A 24-well culture plate needs a loose, clear cover that lets air in and gives dust no straight path. Sizes are in mm from the middle of the plate's top border; x runs lengthwise, z up.

- Plate wall: 123.4 × 81.0 at z = 0, spreading 1° a side downwards, its +x, −y corner bevelled 5.5. The cover must seat one way only.
- The border is flat from a 113.1 × 75.7 opening, centred on x = −1.9, to 0.5 inside the wall's edge.
- Well rims: 17.6 across, at z = 0.5; 4 × 6, pitch 18.7, centred on x = −1.9.
- The next plate stands on top: foot 124.96 × 82.68 inside, 1.4 thick, wells 1.8 above its lower edge. It mustn't slide off.
- Six such plates weigh 6 N. A 3 N pen on the flat top mustn't press on the rims.
- Free within 10 mm of lift, under 0.5 N.
- Incubator at 37 °C, humid; 70% ethanol wipes.
- Yearly need: 2,000,000.

Gravity is enough to hold this cover: at about 21 g it lifts with 0.21 N and is free after 6.7 mm. It is injection moulded in clear medical polystyrene, with a 1.4 mm panel. Under the pen that panel sags about 0.34 mm; at 1.2 mm it would sag 0.54 mm and close the 0.5 mm gap over the rims.

Twelve pads on the border set that gap. A rib round the wells stops 0.3 mm above the border, so air must dip under it and dust has no straight way in. A low ring over each well keeps its condensate apart.

The skirt clears the wall by about 0.5 mm a side, and eight tapered ribs centre it to 0.3 mm. Its bevel fouls any square corner, so only one way round seats.

On top, a 1.35 mm ledge carries the next foot. The window rises 0.8 mm inside it, which leaves 1 mm under the wells above, and eight lugs hold that foot to 0.25 mm of play.

CAD program (build123d, mm):

```python
"""Lid. The skirt's lower edge lies on z = 0, 6.7 below the plate's border.

BORDER_Z, RIM_Z and CEILING_Z count from the lower edge of the plate's own foot.
"""

from math import radians, tan
from build123d import *

WALL = 1.4
DRAFT, FINE_DRAFT, BEAD_DRAFT = 1, 0.6, 10
EDGE_R = 0.3
LEAD_IN = 0.5
RING_GAP, BAFFLE_GAP = 0.5, 0.3  # vents under the lid's rings and inner rib
NOTCH_W = 31.6  # air notches in the short sides of lid and foot
NOTCH_H, NOTCH_ANGLE = 1.7, 60
FOOT_L = 127.76
FOOT_W = 85.48
BORDER_Z = 19.5
COLUMNS, ROWS, PITCH = 6, 4, 18.7
FIELD_X = -1.9  # leaves room for writing beside column 6
RIM_D = 17.6  # outside, under the lid's rings
RIM_Z = 20
LID_L, LID_W, LID_R, LID_BEVEL = 127.4, 85, 1.8, 6.6
LID_H = 9.5
LEDGE = 1.35
SLOPE = 0.8  # the 45 degree rise inside it
LUG_X, LUG_Y, LUG_W = 40.6, 22.5, 1  # stacking lugs, with a centring rib under each
LUG_PLAY = 0.25  # a side, inside the next plate's foot
GUIDE_INSET, GUIDE_TIP, GUIDE_ROOT = 1.2, 0.1, 0.6  # axis and radii of the conical centring ribs
RING_D, RING_W = 18.1, 0.9  # condensation rings, on their centre line; they run into each other
RING_H = 0.4
BAFFLE_MARGIN, BAFFLE_W, BAFFLE_R = 1.95, 1, 1.2  # inner rib's centre line, outside the well rims
BAFFLE_FILLET = 0.25
PAD_X, PAD_W = 34.2, 1.3  # spacer pads on the inner rib
STRIP_PAD_X, STRIP_PAD_YS = 60.4, (38.8, -34)  # pads under both ends of the writing strip
CEILING_Z = RIM_Z + RING_GAP + RING_H
SPAN_L, SPAN_W = (COLUMNS - 1) * PITCH, (ROWS - 1) * PITCH
FIELD_L, FIELD_W = SPAN_L + RIM_D, SPAN_W + RIM_D
ON_END = (Align.CENTER, Align.CENTER, Align.MIN)


def lean(height, angle=DRAFT):
    """How far a drafted face moves sideways over a height."""
    return height * tan(radians(angle))


def hung(sketch, z, depth, angle=DRAFT):
    """A sketch that hangs from height z, under the middle of the well field, and narrows by its draft."""
    solid = extrude(sketch, depth, taper=angle, mode=Mode.PRIVATE)
    return Pos(FIELD_X, 0) * mirror(solid, Plane.XY.offset(z / 2), mode=Mode.PRIVATE)


def edges_at(shape, z):
    """The edges that lie flat at height z."""
    return shape.edges().filter_by(Plane.XY).filter_by_position(Axis.Z, z - 0.01, z + 0.01)


def keyed(length, width, bevel, radius, inset=0):
    """A rounded rectangle with the corner beside well D6 bevelled."""
    with BuildSketch() as outline:
        Rectangle(length, width)
        chamfer(outline.vertices().group_by(Axis.X)[-1].sort_by(Axis.Y)[0], bevel)
        offset(amount=-inset, kind=Kind.INTERSECTION)
        fillet(outline.vertices(), radius)
    return outline.sketch


def notches(length=FOOT_L + WALL):
    """The room of the air notches through both short sides of a rim that stands on z = 0."""
    with BuildPart() as room:
        with BuildSketch(Plane.YZ):
            Trapezoid(NOTCH_W, NOTCH_H, NOTCH_ANGLE, align=(Align.CENTER, Align.MIN))
        extrude(amount=length / 2, both=True)
    return room.part


def condensation_ring():
    """One ring, hanging from z = 0."""
    with BuildPart() as ring:
        with BuildSketch(Plane.XZ):
            with Locations((RING_D / 2, -RING_H / 2)):
                Trapezoid(RING_W, RING_H, 90 - BEAD_DRAFT, rotation=180)
        revolve(axis=Axis.Z)
        fillet(edges_at(ring, -RING_H), EDGE_R)
    return ring.part


ceiling, ledge_z = LID_H - WALL, LID_H - SLOPE
baffle_l, baffle_w = FIELD_L + 2 * BAFFLE_MARGIN, FIELD_W + 2 * BAFFLE_MARGIN
pad_h = CEILING_Z - BORDER_Z
baffle_h = pad_h - BAFFLE_GAP
with BuildPart() as lid:
    # Skirt, stacking ledge and raised window
    with BuildSketch():
        add(keyed(LID_L, LID_W, LID_BEVEL, LID_R))
    extrude(amount=ledge_z, taper=FINE_DRAFT)
    with BuildSketch(Plane.XY.offset(ledge_z)):
        add(keyed(LID_L, LID_W, LID_BEVEL, SLOPE + EDGE_R, LEDGE + lean(ledge_z, FINE_DRAFT)))
    extrude(amount=SLOPE, taper=45)

    # Hollow, with a slope that follows the outer one
    with BuildSketch():
        add(keyed(LID_L, LID_W, LID_BEVEL, SLOPE + EDGE_R, WALL))
    extrude(amount=ceiling, taper=DRAFT, mode=Mode.SUBTRACT)
    chamfer(edges_at(lid, ceiling), SLOPE)
    add(notches(), mode=Mode.SUBTRACT)

    # Stacking lugs on the slope
    with BuildSketch(Plane.XY.offset(ledge_z)):
        with GridLocations(2 * LUG_X, 0, 2, 1):
            Rectangle(LUG_W, FOOT_W - 2 * (WALL + LUG_PLAY))
        with GridLocations(0, 2 * LUG_Y, 1, 2):
            Rectangle(FOOT_L - 2 * (WALL + LUG_PLAY), LUG_W)
        Rectangle(FIELD_L, FIELD_W, mode=Mode.SUBTRACT)
    extrude(amount=SLOPE, taper=BEAD_DRAFT)

    # Centring ribs inside the skirt, and the lead-in below them
    for across_x, across_y in ((2 * LUG_X, LID_W - 2 * GUIDE_INSET), (LID_L - 2 * GUIDE_INSET, 2 * LUG_Y)):
        with GridLocations(across_x, across_y, 2, 2):
            Cone(GUIDE_TIP, GUIDE_ROOT, ceiling, align=ON_END)
    with BuildSketch():
        add(keyed(LID_L, LID_W, LID_BEVEL, SLOPE + EDGE_R + LEAD_IN, WALL - LEAD_IN))
    extrude(amount=2 * LEAD_IN, taper=45, mode=Mode.SUBTRACT)

    # Inner rib, under which the air must dip
    with BuildSketch(mode=Mode.PRIVATE) as baffle:
        RectangleRounded(baffle_l + BAFFLE_W, baffle_w + BAFFLE_W, BAFFLE_R + BAFFLE_W / 2)
    add(hung(baffle.sketch, ceiling, baffle_h, BEAD_DRAFT))
    with BuildSketch(Plane(origin=(FIELD_X, 0, ceiling - baffle_h))):
        offset(baffle.sketch, lean(baffle_h, BEAD_DRAFT) - BAFFLE_W)
    extrude(amount=baffle_h, taper=BEAD_DRAFT, mode=Mode.SUBTRACT)
    fillet(edges_at(lid, ceiling - baffle_h) + edges_at(lid, ceiling), BAFFLE_FILLET)

    # Pads stand on the base's border and hold the vent open
    with BuildSketch(mode=Mode.PRIVATE) as pads:
        with GridLocations(2 * PAD_X, baffle_w, 2, 2):
            Rectangle(PAD_W, PAD_W)
        with GridLocations(baffle_l, 0, 2, 1):
            Rectangle(PAD_W, PAD_W)
        # Those in the corners keep the lid from tipping under a pen
        with GridLocations(baffle_l - BAFFLE_R / 2, baffle_w - BAFFLE_R / 2, 2, 2):
            Circle(PAD_W / 2)
        with Locations([(STRIP_PAD_X - FIELD_X, y) for y in STRIP_PAD_YS]):
            Circle(PAD_W / 2)
    add(hung(pads.sketch, ceiling, pad_h))

    # A condensation ring over each well
    ring = condensation_ring()
    with Locations((FIELD_X, 0, ceiling)), GridLocations(PITCH, PITCH, COLUMNS, ROWS):
        add(ring)

result = lid.part
```
